A crawler's idler fork slides fore and aft between two horizontal guide plates. This piece stops the fork from drifting toward the hull.

Measure from the track's centre plane. The guide plates are 250 mm long, have 90 mm between their faces, and reach from 53 mm to the hull side at 107 mm. The fork's arm is 88 mm high and its outer face runs at 73.7 mm; it may drift 1.5 mm before it is stopped. The arm covers the full 250 mm at first, and 203 mm once the idler has gone back 47 mm.

In a loaded turn the idler pushes sideways with 6 kN. Mud and water are constant. 300 a year.

This is a wall that closes the gap between two plates, so a flat laser-cut rectangle of S355 does it: 250 mm long and 90 mm high, welded to both guide plates. Its face stands at 75.2 mm from the centre plane, which leaves the fork its 1.5 mm.

The arm's corners pass 1 mm from the guide plates, so a fillet on the fork's side would foul them, and a fillet on the hull side alone would not hold the edges as stiffly as the sum below assumes. If the edges could turn freely, the stress at the wall's mid-height would double to 352 MPa, which is practically the yield strength. So the wall's two long edges have a 45° bevel on the hull side, down to a 1 mm land. They are welded through from that side, and the root is ground flush on the fork's side. This comes before the guide plates go onto the hull, because only 27 mm is left behind the wall afterwards. Turned end for end, the same piece fits the machine's other side.

The thickness is 4.76 mm. The arm is nearly as high as the wall, so it bears close to the welded edges. As a harsher case I put the 6 kN along mid-height, on half of the 203 mm of shortest contact: 6,000 × 90 / 8 over 101.5 × 4.76² / 6 gives 176 MPa. That is half the yield strength. Folding the wall from one of the guide plates would save a weld, but its bend radius would foul the arm's corner.

CAD program (build123d, mm):

```python
"""Way web: the wall between the two guide plates.

x = 0 is the middle of its thickness, 77.6 mm from the track's centre plane. y runs lengthwise from the middle of the
machine, with the nose toward -y, and z runs up from the floor. The hull lies toward -x; for the machine's other side
the piece is turned end for end.
"""

from build123d import *

T5 = 4.76
WAY_LOW = 129
WAY_HIGH = 219
WAY_FRONT = -690
WAY_REAR = -440
LAND = 1  # left square on the fork's side of the bevelled edges


def outline(*corners):
    """A flat outline for a sketch. Corners are (u, v) or (u, v, radius)."""
    face = Face(Wire.make_polygon([c[:2] for c in corners]))
    for c in corners:
        if len(c) > 2:
            face = face.fillet_2d(c[2], [face.vertices().sort_by_distance((c[0], c[1], 0))[0]])
    return face


SIDEWAYS = Plane.YZ  # sketches in (y, z), normal +x

with BuildPart() as part:
    with BuildSketch(SIDEWAYS):
        add(outline((WAY_FRONT, WAY_LOW), (WAY_REAR, WAY_LOW), (WAY_REAR, WAY_HIGH), (WAY_FRONT, WAY_HIGH)))
    extrude(amount=T5 / 2, both=True)
    chamfer(part.edges().filter_by(Axis.Y).group_by(Axis.X)[0], T5 - LAND)  # weld bevels on the hull side

result = part.part
```
